A hand exoskeleton's base plate lies on the back of the wearer's hand. This part goes between them. Positions are from the plate's corner at the wrist on the little finger's side: x toward the fingers, y toward the thumb.

- The plate's flat underside is 70 mm (x) by 92 mm (y).
- Rails stand 5 mm below that face, with their inner sides at y = 2.3 and 87.8.
- From x = 30 to 50, a block for the palm rest stands 12 mm below that face, on the little finger's side. Its inner side is at y = 3.3.
- Four screws from below hold a cover that is removed for service. Their 6.2 mm recesses are at (12, 8), (58, 8), (54, 83) and (26, 83).
- A bracket also stands 5 mm down from y = 80 on, up to x = 14.5. Up to x = 8 it slopes down to that depth from y = 72.
- As the fingers close, the hand is pressed up with about 50 N.
- Skin contact, indoors. Thirty a year.

The rails stand 5 mm below the plate, so the pad is 5 mm thick: its face lies level with them. A soft foam would sink by millimetres under the hand and let their edges dig in, so it has to be firm. One that takes 50 kPa to squeeze by a quarter gives only some 0.3 mm under the 13 kPa found below.

The palm rest's block stands 7 mm lower than the pad's face, beside the hand. A hand over some 85 mm broad can touch it, so look for that at the fitting.

Its outline, 60 × 64 mm, stays inside the four cover screws. It runs from y = 14 to 78, and the recesses reach y = 11.1 and 79.9, so the cover comes off without peeling the pad. This also clears the bracket where it is 5 mm deep; its slope squeezes only a sliver of one corner, 2 mm wide. The corners are rounded to 8 mm.

The area is about 3,790 mm², so 50 N gives 13 kPa on the back of the hand. A sheet of closed-cell EVA foam of that firmness, sold for skin contact, cut by laser and glued on, is enough. It needs no tool, and another outline for another hand is only a new file.

CAD program (build123d, mm):

```python
"""Hand pad. The origin lies 4 mm (x) and 45 mm (y) from the plate's corner; z = 0 is the face on the hand, and the top is glued to the plate."""

from build123d import *

HAND_PAD_T = 5


def polygon(points, corner=0):
    turning = sum(a[0] * b[1] - a[1] * b[0] for a, b in zip(points, points[1:] + points[:1]))
    with BuildSketch() as sketch:
        Polygon(*(points if turning > 0 else points[::-1]), align=None)
        if corner:
            fillet(sketch.vertices(), corner)
    return sketch.sketch


def rectangle(x, y, corner=0):
    return polygon([(x[0], y[0]), (x[1], y[0]), (x[1], y[1]), (x[0], y[1])], corner)


def slab(sketch, low, high, plane=Plane.XY, mode=Mode.ADD):
    """Extrudes a sketch between two heights over a plane."""
    extrude(plane.offset(low).location * sketch, high - low, dir=plane.z_dir, mode=mode)


with BuildPart() as pad:
    slab(rectangle((2, 62), (-31, 33), 8), 0, HAND_PAD_T)

result = pad.part
```
